One pin is to serve five joints in a small plastic toy: two at the neck, one under a crank gear, one at the end of a linkage, and the rear axle. That makes 1,000,000 a year.

All five are pushed in from one side and must set their own end play. Measured from under the pin's head:
- The pieces that turn on it have bores of 1.70 to 1.75 mm and end before 5.8 mm. Fixed pieces steady it in holes of 1.63 mm or more.
- The piece that holds it has a 1.185 mm hole from 5.8 mm on. The shortest blind hole ends at 8.1 mm; at the rear axle the holder is 2 mm thick and open behind.
- The tightest recess for the head is 2.44 mm across and 0.6 mm deep.

Take the whole of a 20 N hand on one pin. At the neck that load acts 0.8 mm under the head, while support begins 3.05 mm under it. The joints move slowly, in dusty rooms.

At a million a year, a short round part with a head and one step is work for cold heading, from C10C wire.

The shank is 1.6 mm, which runs freely in the 1.70 mm bore, and goes 5.8 mm from under the head. There it steps to a 1.2 mm tip, 2 mm long. The tip is smaller than every running bore and passes through untouched. Its knurl, 1.35 mm across the crests, then bites in the 1.185 mm hole, and the shoulder stops the press. So the pin sets the play and not the operator. A 0.2 mm point finds the hole, and the total of 7.8 mm stays clear of the bottom.

The head is 2.3 mm across and 0.5 mm high with a rounded edge. In the crank gear's 0.6 mm recess it lies flush, with 0.1 mm of end play under it, and stands out by 0.1 mm when the gear slides the other way.

At the neck the shank bends under 20 N × 2.25 mm = 45 N mm. Divided by 0.40 mm³ that is 112 MPa, well within headed steel.

CAD program (FreeCAD, mm):

```python
"""Long pin."""

import FreeCAD as App
import Part
from FreeCAD import Vector

PIN_D = 1.6
TIP_D = 1.2
PIN_HEAD_D = 2.3
PIN_HEAD = 0.5
PIN_POINT = 0.2
LONG_PIN = (5.8, 7.8)


def headed_pin(shoulder, length):
    """Its thin tip grips the inner piece by a knurl, 1.35 across the crests, which is not drawn."""
    tip = Part.makeCylinder(TIP_D / 2, length, Vector(0, 0, -length))
    point = [e for e in tip.Edges if abs(e.CenterOfMass.z + length) < 1e-4]
    tip = tip.makeChamfer(PIN_POINT, point)
    shank = Part.makeCylinder(PIN_D / 2, shoulder, Vector(0, 0, -shoulder))
    head = Part.makeCylinder(PIN_HEAD_D / 2, PIN_HEAD)
    rim = [e for e in head.Edges if abs(e.CenterOfMass.z - PIN_HEAD) < 1e-4]
    head = head.makeFillet(PIN_HEAD / 2, rim)
    return tip.fuse(shank).fuse(head).removeSplitter()


result = headed_pin(*LONG_PIN)
Part.show(result)
```
